Fifty times a year we need a lid for a belt-worn control unit; it must take a 60 N thumb at (103, 0). Coordinates are mm from the middle of one short end, with depths below the lid's underside. The case is 150x70 with 1.6 walls, and has screw posts near its corners and at (78.5, -30.4), (36.8, 8.3) and (61, 30.4), and props 5 deep at (37, -9.7), (87.5, -9.7) and (84, 9.7). The lid presses on a pump's rubber ring (seat diameter 16.2, x 20 to 32, axis y 24, 9.4 deep), clears its 17 mm head (x 34 to 56), and keeps a chip down at (22, -2), 12.4 deep. It works a push button at (137.5, -22), 5.1 deep, through a rubber skin 0.5 thick, and shows two lamps through 3 mm rods at (128, -12.5) and (136, -12.5). Tall parts on the board leave lanes at y ±9.7 and x 122.7.

A 1.6 mm plate alone would be limp under a thumb. Ribs 2 mm wide and 5 mm deep therefore run along the free lanes, and feet of the same depth stand on the three props. The lid is printed in PA12 powder, so ribs, posts and key come in one piece without a tool.

A lip 1.6 mm deep, with 0.3 mm of play, sets it on the case. A saddle squeezes the pump's ring, with three screws round the pump. The rib beside the pump is cut back to leave 0.8 mm round the head. A 4 mm post stops 0.4 mm above the chip: it keeps it in its seat without loading it.

The start key is a tongue of the lid, 16.5 × 8 mm and 1 mm thick, with a 0.8 mm slit round three sides. Its post stands 0.5 mm off the button. Pressed 0.65 mm at 12.5 mm from its root, it strains 3 × 1 × 0.65 / (2 × 12.5²) = 0.6%. A 0.6 mm recess sinks the rubber skin below the surface, against stray presses.

The model, in FreeCAD:

```python
"""Case lid. Its underside lies on z = 0."""

import FreeCAD as App
import Part
from FreeCAD import Vector

CASE_L, CASE_W, CASE_H, CASE_R, WALL = 150, 70, 22, 6, 1.6
RIM_Z = CASE_H - WALL
LIP_H, LIP_T, LIP_PLAY = 1.6, 1.2, 0.3
BOSS_D = 6.4
M2_CLEAR, M2_SINK_D = 2.4, 4.5  # ISO 273 medium, and the head of ISO 10642
PUMP_SCREWS = [(36.8, 8.3), (61, 30.4)]  # with the one in the corner, they hold the lid down on the pump's damper
LID_SCREWS = [*[(x, y) for x in (4.6, CASE_L - 4.6) for y in (-30.4, 30.4)], (78.5, -30.4), *PUMP_SCREWS]
RIB_X, RIB_Y, RIB_W, RIB_H = 122.7, 9.7, 2, 5  # ribs of the lid run between the board's tall parts, and bridge board and cell
RIB_ENDS = [(87.5, -RIB_Y), (84, RIB_Y)]  # the second leaves a plug's length free before the stop switch's socket
RIBS = [((RIB_X, WALL - CASE_W / 2), (RIB_X, CASE_W / 2 - WALL)), *[((x, y), (CASE_L - WALL, y)) for x, y in RIB_ENDS],
        ((8.5, 32.6), (57, 32.6))]  # the last deepens the lip along the pump
PROPS, PROP_D = [(37, -RIB_Y), *RIB_ENDS], 3.5  # the lid stands on them: beside the chip, and at the ribs' ends
CHIP_X = 12
CHIP_Y = -2
CHIP_W = 20
CORE_T = 4
COVER_T = 0.5
CHIP_PAD_H = 1.4
PIN_Z = WALL + CHIP_PAD_H + COVER_T + CORE_T / 2
POST_D, POST_GAP = 4, 0.4  # a post of the lid keeps the chip in its seat
PUMP_X = 14
PUMP_Y = 24
PUMP_Z = 11
MOTOR_L = 20
HEAD_D = 17
HEAD_L = 22
HEAD_PLAY = 0.8  # round the head, which shakes on the damper
DAMPER_SEAT_D = 16.2
DAMPER_L = 12
DAMPER_X = 6
BOARD_Z, BOARD_T = 11.6, 1.2
BUTTON_AT, BUTTON_H = (137.5, -22), 2.5
LAMPS = [(128, -12.5), (136, -12.5)]  # running, charging
LIGHT_PIPE_D = 3
KEY_L = 16.5
KEY_W = 8
KEY_T = 1
KEY_SLIT = 0.8
KEY_GAP = 0.5
KEY_ROOT = BUTTON_AT[0] + KEY_W / 2 - KEY_L
OVERLAY_LAND = 2
OVERLAY = (KEY_L + KEY_SLIT + 2 * OVERLAY_LAND, KEY_W + 2 * (KEY_SLIT + OVERLAY_LAND), KEY_SLIT + OVERLAY_LAND)  # length, width, corner
OVERLAY_AT = (KEY_ROOT + (KEY_L + KEY_SLIT) / 2, BUTTON_AT[1])
DOWN = Vector(0, 0, -1)
EAST = Vector(1, 0, 0)


def rounded_box(length, width, radius, height, x, y, z):
    """Box with rounded upright edges, centred on x, y, with its underside on z."""
    box = Part.makeBox(length, width, height, Vector(x - length / 2, y - width / 2, z))
    return box.makeFillet(radius, [e for e in box.Edges if e.BoundBox.ZLength > height / 2])


def peg(diameter, height, x, y):
    """Cylinder that hangs from z = 0."""
    return Part.makeCylinder(diameter / 2, height, Vector(x, y, 0), DOWN)


inset = WALL + LIP_PLAY
lid = rounded_box(CASE_L, CASE_W, CASE_R, WALL, CASE_L / 2, 0, 0)
lid = lid.makeFillet(1, [e for e in lid.Edges if e.CenterOfMass.z > WALL - 0.01])

# the lip that sets it on the base, with a pad on each post
within = rounded_box(CASE_L - 2 * inset, CASE_W - 2 * inset, CASE_R - inset, LIP_H, CASE_L / 2, 0, -LIP_H)
lip = within.cut(rounded_box(CASE_L - 2 * (inset + LIP_T), CASE_W - 2 * (inset + LIP_T), CASE_R - inset - LIP_T,
                             LIP_H, CASE_L / 2, 0, -LIP_H))
pads = [peg(BOSS_D, LIP_H, x, y) for x, y in LID_SCREWS]
lip = lip.fuse(pads).common(within)
lid = lid.fuse(lip).removeSplitter()

# the saddle that squeezes the pump's damper
damper_mid = PUMP_X + DAMPER_X + DAMPER_L / 2
saddle_w = DAMPER_SEAT_D - 2
lid = lid.fuse(Part.makeBox(4, saddle_w, 4, Vector(damper_mid - 2, PUMP_Y - saddle_w / 2, -4))).removeSplitter()
lid = lid.cut(Part.makeCylinder(DAMPER_SEAT_D / 2, DAMPER_L, Vector(PUMP_X + DAMPER_X, PUMP_Y, PUMP_Z - RIM_Z), EAST))

# ribs, with a foot on each prop
ribs = []
for (x0, y0), (x1, y1) in RIBS:
    length, width = x1 - x0 or RIB_W, y1 - y0 or RIB_W
    ribs.append(Part.makeBox(length, width, RIB_H, Vector((x0 + x1 - length) / 2, (y0 + y1 - width) / 2, -RIB_H)))
ribs += [peg(PROP_D, RIB_H, x, y) for x, y in PROPS]
within = rounded_box(CASE_L - 2 * inset, CASE_W - 2 * inset, CASE_R - inset, RIB_H, CASE_L / 2, 0, -RIB_H)
lid = lid.fuse(ribs[0].fuse(ribs[1:]).common(within)).removeSplitter()

# the rib keeps clear of the pump's head
lid = lid.cut(Part.makeCylinder(HEAD_D / 2 + HEAD_PLAY, HEAD_L + 4 * HEAD_PLAY,
                                Vector(PUMP_X + MOTOR_L - 2 * HEAD_PLAY, PUMP_Y, PUMP_Z - RIM_Z), EAST))

lid = lid.fuse(peg(POST_D, RIM_Z - PIN_Z - CORE_T / 2 - COVER_T - POST_GAP, CHIP_X + CHIP_W / 2, CHIP_Y)).removeSplitter()

sink_h = (M2_SINK_D - M2_CLEAR) / 2
for x, y in LID_SCREWS:
    lid = lid.cut(Part.makeCylinder(M2_CLEAR / 2, WALL + LIP_H, Vector(x, y, -LIP_H)))
    lid = lid.cut(Part.makeCone(M2_CLEAR / 2, M2_SINK_D / 2, sink_h, Vector(x, y, WALL - sink_h)))

# the start key is a tongue of the lid
slit = rounded_box(2 * (KEY_L + KEY_SLIT), KEY_W + 2 * KEY_SLIT, KEY_SLIT, WALL, KEY_ROOT, BUTTON_AT[1], 0)
slit = slit.cut(rounded_box(2 * KEY_L, KEY_W, KEY_SLIT, WALL, KEY_ROOT, BUTTON_AT[1], 0))
slit = slit.cut(Part.makeBox(2 * KEY_L, 2 * KEY_W, WALL, Vector(KEY_ROOT - 2 * KEY_L, BUTTON_AT[1] - KEY_W, 0)))
lid = lid.cut(slit)

# sunk with its overlay, so that no sleeve or chair presses it
lid = lid.cut(rounded_box(OVERLAY[0] + 2 * LIP_PLAY, OVERLAY[1] + 2 * LIP_PLAY, OVERLAY[2] + LIP_PLAY, WALL,
                          *OVERLAY_AT, KEY_T))

lid = lid.fuse(peg(3, RIM_Z - BOARD_Z - BOARD_T - BUTTON_H - KEY_GAP, *BUTTON_AT)).removeSplitter()

lid = lid.fuse([peg(LIGHT_PIPE_D + 2 * 1.2, 3, x, y) for x, y in LAMPS]).removeSplitter()
for x, y in LAMPS:
    lid = lid.cut(Part.makeCylinder(LIGHT_PIPE_D / 2 + 0.13, 8, Vector(x, y, -4)))

result = lid.removeSplitter()
Part.show(result)
```
